- Dial on the front of a spring tool balancer. It shows the fitter which tool weight, 5 to 9 kg, the spring is set for, read at the top.
- Datum: dial axis at the floor of a round recess, 55.6 mm across and 6 mm deep.
- Turns on a shoulder screw: shoulder 7 mm across and 3 mm long, head 11 mm across and 2.7 mm high.
- Driven by a steel pinion with its axis 18 mm below: 12 teeth, module 0.5, profile shift +0.3, from 1.5 to 3.5 mm above the floor.
- The pinion makes about 1.17 turns for each kilogram.
- Fitted last, and set to match a test weight.
- Carries no load but its own friction. Dust, oil mist and knocks.
- 20,000 a year.

The dial has to spread 4 kg over less than one turn. An internal ring of 84 teeth on the 12-tooth pinion gears down 7 to 1, so a kilogram is 1.17 × 360 / 7 = 60°. Five long ticks stand 60° apart, with short ones at the half kilograms. Without figures, the fitter could not tell the 5 kg tick from the 9 kg one, so each long tick has its figure, 4 mm high, sunk 0.4 mm and centred 10 mm from the axis: 9, 8, 7, 6, 5, counterclockwise from the tick on +Y as seen from the front. Each figure stands with its foot towards the axis: if all were drawn upright, the 6 would come to the top as a 9.

Teeth, hub and dial come out of one injection mould in acetal, which runs on the steel screw and pinion without grease. The ring gear sits behind the face, where the dial covers it. Its pocket is 4 mm deep and clears the pinion's front by 0.5 mm, which leaves a 1.5 mm face. The marks are sunk 0.4 mm, out of reach of wiping hands.

The dial is 51 mm across and 5.5 mm high, so it stays below the recess edge, safe from knocks. The hub leaves 0.3 mm of end play under the screw head, so tightening the screw cannot clamp the dial. Moving it by one tooth at fitting shifts the reading by 4.3°, or 0.07 kg.

The part in CadQuery (millimetres):

```python
"""Gauge. A dial with a tick and a figure for each kilogram."""

import math
import cadquery as cq

GAUGE_D = 51
GAUGE_H = 5.5
GAUGE_PIN_D = 7
GAUGE_SEAT = 3
GAUGE_HEAD = 11
GAUGE_WALL = 1.5
TICKS = 5
TICK_STEP = 60
TICK_R = (14, 21)
FIGURE_R = 10
FIGURE_W = 2.4
FIGURE_H = 4
FIGURE_LINE = 0.6
FIGURES = [  # 9 to 5, counterclockwise from the top; each is one line through these corners
    [(1, 0), (-1, 0), (-1, 1), (1, 1), (1, -1), (-1, -1)],
    [(-1, 0), (-1, 1), (1, 1), (1, -1), (-1, -1), (-1, 0), (1, 0)],
    [(-1, 1), (1, 1), (1, -1)],
    [(1, 1), (-1, 1), (-1, -1), (1, -1), (1, 0), (-1, 0)],
    [(1, 1), (-1, 1), (-1, 0), (1, 0), (1, -1), (-1, -1)],
]
GAUGE_RING = (0.5, 84, 0.3)


def polar(angle, r):
    return (r * math.cos(math.radians(angle)), r * math.sin(math.radians(angle)))


def turned(corners):
    """A solid of revolution about Z from corners (r, z)."""
    return cq.Workplane("XZ").polyline(corners).close().revolve(360, (0, 0, 0), (0, 1, 0))


def gear(module, teeth, shift, backlash, tip=1, root=1.25):
    """A 20 degree involute outline with a tooth on +X."""
    pitch_r, pressure = module * teeth / 2, math.radians(20)
    base_r, tip_r, root_r = pitch_r * math.cos(pressure), pitch_r + module * (shift + tip), pitch_r + module * (shift - root)
    thick = module * (math.pi / 2 + 2 * shift * math.tan(pressure)) - backlash
    mid_r = (root_r + tip_r) / 2

    def flank(tooth, side, r):
        roll = math.acos(base_r / r)
        half = thick / 2 / pitch_r + math.tan(pressure) - pressure - math.tan(roll) + roll
        return polar(360 * tooth / teeth + side * math.degrees(half), r)

    wire = cq.Workplane("XY").moveTo(*flank(0, -1, root_r))
    for k in range(teeth):
        wire = (
            wire.threePointArc(flank(k, -1, mid_r), flank(k, -1, tip_r))
            .threePointArc(polar(360 * k / teeth, tip_r), flank(k, 1, tip_r))
            .threePointArc(flank(k, 1, mid_r), flank(k, 1, root_r))
            .threePointArc(polar(360 * (k + 0.5) / teeth, root_r), flank(k + 1, -1, root_r))
        )
    return wire.close()


web, bore, r = GAUGE_H - GAUGE_WALL, GAUGE_PIN_D / 2 + 0.1, GAUGE_D / 2
gauge = (
    turned([(0, 0), (24, 0), (24.2, web), (r, web), (r - 0.1, GAUGE_H), (0, GAUGE_H)])
    .faces(">Z")
    .edges()
    .fillet(0.6)
    .cut(gear(*GAUGE_RING, -0.15, tip=1.25, root=0.8).extrude(web))
    .union(turned([(0, 0), (5.3, 0), (5.4, 0.6), (7.8, 1.6), (8.3, web), (0, web)]))
    .faces(">Z")
    .workplane(origin=(0, 0, GAUGE_H))
    .cboreHole(2 * bore, GAUGE_HEAD + 1.5, GAUGE_H - GAUGE_SEAT + 0.3)
)

top = cq.Workplane("XY", origin=(0, 0, GAUGE_H))
end = 90 + TICK_STEP * (TICKS - 1)
middle = (90 + end) / 2
inner, outer = TICK_R[0] - 0.5, TICK_R[0] + 0.5
arc = (
    top.moveTo(*polar(90, outer))
    .threePointArc(polar(middle, outer), polar(end, outer))
    .tangentArcPoint(polar(end, inner), relative=False)
    .threePointArc(polar(middle, inner), polar(90, inner))
    .tangentArcPoint(polar(90, outer), relative=False)
    .close()
    .extrude(-0.4)
)
ticks = (
    top.polarArray(sum(TICK_R) / 2, 90, TICK_STEP, TICKS, fill=False)
    .rect(TICK_R[1] - TICK_R[0], 0.8)
    .extrude(-0.4)
)
half_ticks = (
    top.polarArray(TICK_R[0] + 1.5, 90 + TICK_STEP / 2, TICK_STEP, TICKS - 1, fill=False)
    .rect(3, 0.6)
    .extrude(-0.4)
)

marks = arc.union(ticks).union(half_ticks)
half_w, half_h = (FIGURE_W - FIGURE_LINE) / 2, (FIGURE_H - FIGURE_LINE) / 2
for k, corners in enumerate(FIGURES):  # drawn at the top, then turned to its tick, foot towards the axis
    for (x1, y1), (x2, y2) in zip(corners, corners[1:]):
        stroke = (
            top.moveTo(half_w * (x1 + x2) / 2, FIGURE_R + half_h * (y1 + y2) / 2)
            .rect(half_w * abs(x2 - x1) + FIGURE_LINE, half_h * abs(y2 - y1) + FIGURE_LINE)
            .extrude(-0.4)
        )
        marks = marks.union(stroke.rotate((0, 0, 0), (0, 0, 1), k * TICK_STEP))

result = gauge.cut(marks)
```
